Two short struts carry the head end of a care bed's upper frame on its lift arms, and swing up to about 17° either way as the bed rises. Taking the lower pin as datum, the upper pin is 35.2 mm along the bed and 167.2 mm up at mid-height; both are 10 mm shoulder bolts across forks with a 25 mm gap, and the solid parts behind the pins begin 32 mm from the lower one and 30 mm from the upper one. Each strut bears up to 2,300 N along its length when the user lies to one side; the pivots must run for years without care, and 4,000 struts are needed a year.

The pins are 170.8 mm apart, and the load runs straight between them. A 20 x 30 x 2 mm tube of S355 steel is ample: beside a pin hole 125 mm² remains, so 2,300 N gives 18 MPa.

Each end has a 13 mm seat through both walls for flanged bronze bushes on the 10 mm bolt. Two 1.5 mm flanges bring the 20 mm tube to 23 mm, which leaves 1 mm a side in the fork.

The tube runs 15 mm past each pin. Its corners then swing on a radius of about 21 mm, clear of the parts that begin at 30 and 32 mm. It is sawn square, drilled in a jig to hold the pin distance, reamed to 13 H7 so that the pressed-in bushes hold, and powder-coated with the seats masked.

CAD program (CadQuery, mm):

```python
"""Head hanger: one strut, laid along x, with its lower pin at the origin and its upper pin toward +x."""

import math
import cadquery as cq

ENDS = (-1, 1)
BEAM_TUBE = (30, 40, 2)
HANGER_TUBE = (20, 30, 2)
CORNER = 1.5  # corner radius of a tube, in walls
PIVOT = {-1: (-600, 190), 1: (512, 190)}
ARM_L = 240
ARM_RISE = 11.5
BUSH = (10, 13, 10, 16, 1.5)
LUG_REACH = 30
EYE_END = 15
FRAME_Z = 455
HEAD_BEAM_X = -800
BEAM_UNDER = FRAME_Z - BEAM_TUBE[1] / 2


def polar(p, length, angle):
    return p[0] + length * math.cos(math.radians(angle)), p[1] + length * math.sin(math.radians(angle))


def toward_end(e, angle):
    """An angle over the horizontal, pointing to the end e."""
    return 90 - e * (90 - angle)


TIP = {e: polar(PIVOT[e], ARM_L, toward_end(e, ARM_RISE)) for e in ENDS}
HANGER_TOP = (HEAD_BEAM_X, BEAM_UNDER - LUG_REACH)
HANGER_L = math.dist(TIP[-1], HANGER_TOP)

w, h, wall = HANGER_TUBE
x0 = -EYE_END
x1 = HANGER_L + EYE_END
holes = [(0, 0), (HANGER_L, 0)]


def rounded_bar(width, height, radius):
    return (
        cq.Workplane("YZ", origin=(x0, 0, 0))
        .rect(width, height)
        .extrude(x1 - x0)
        .edges("|X")
        .fillet(radius)
    )


tube = rounded_bar(w, h, CORNER * wall).cut(
    rounded_bar(w - 2 * wall, h - 2 * wall, (CORNER - 1) * wall)
)
cross_holes = cq.Workplane("XZ").pushPoints(holes).circle(BUSH[1] / 2).extrude(w, both=True)

result = tube.cut(cross_holes)
```
